As a pallet truck's forks rise, this link holds the front end of a lever down at the head's height.

- Upper pin: 16 mm, between two fixed lugs 21 mm apart, 16 mm behind an upright wall.
- Lower pin: 16 mm, between two lever plates 21 mm apart, 125 mm below and 5 mm further from the wall.
- The distance between the pins sets the fork's level, and the left and right links must match.
- Load: 3.7 kN, pressing the two pins toward each other, at every lift.
- It swings by a few degrees only.
- Dusty indoor floor, no greasing.
- Need: 400 a year.

The load is compression, and over 125 mm a stout bar can't buckle at 3.7 kN. A shank of 18 by 20 mm sees only 10 MPa. The pins set the sizes instead.

A 20 mm thickness fills the 21 mm between the lugs and holds a 20 mm long lined bush, pressed into an 18 mm bore. The bush runs dry at 3,700 / (16 × 20) = 12 MPa. The eyes have a 13 mm radius: 4 mm of steel round the bush, and 3 mm clear of the wall.

I laser-cut the outline from S355 plate. The laser's holes are too rough for bushes and for matched lengths, so both bores are drilled and reamed in one jig at 125.1 mm centres.

CAD program (build123d, mm):

```python
"""Lift link, drawn lying down: the upper pin's axis is z, and x runs to the lower pin."""

import math
from build123d import *

LEVER_AT = (378, 30)
LEVER_ARM = (-136, 35)
HANGER_AT = (237, 190)
PIN_BUSH = 18
EYE_W = 20
EYE_R = 13
CUT = Mode.SUBTRACT


def plus(*points):
    return tuple(map(sum, zip(*points)))


LEVER_TIP = plus(LEVER_AT, LEVER_ARM)
LINK_L = math.dist(LEVER_TIP, HANGER_AT)


def holes(d, places):
    """Circles of diameter d, for a sketch."""
    return Sketch([Pos(x, y) * Face(Wire.make_circle(d / 2)) for x, y in places])


length = LINK_L
r = EYE_R
t = EYE_W

with BuildPart() as bar:
    with BuildSketch():
        with Locations((0, 0), (length, 0)):
            Circle(r)
        Rectangle(length, 18, align=(Align.MIN, Align.CENTER))
        add(holes(PIN_BUSH, [(0, 0), (length, 0)]), mode=CUT)
    extrude(amount=t / 2, both=True)

result = bar.part
```
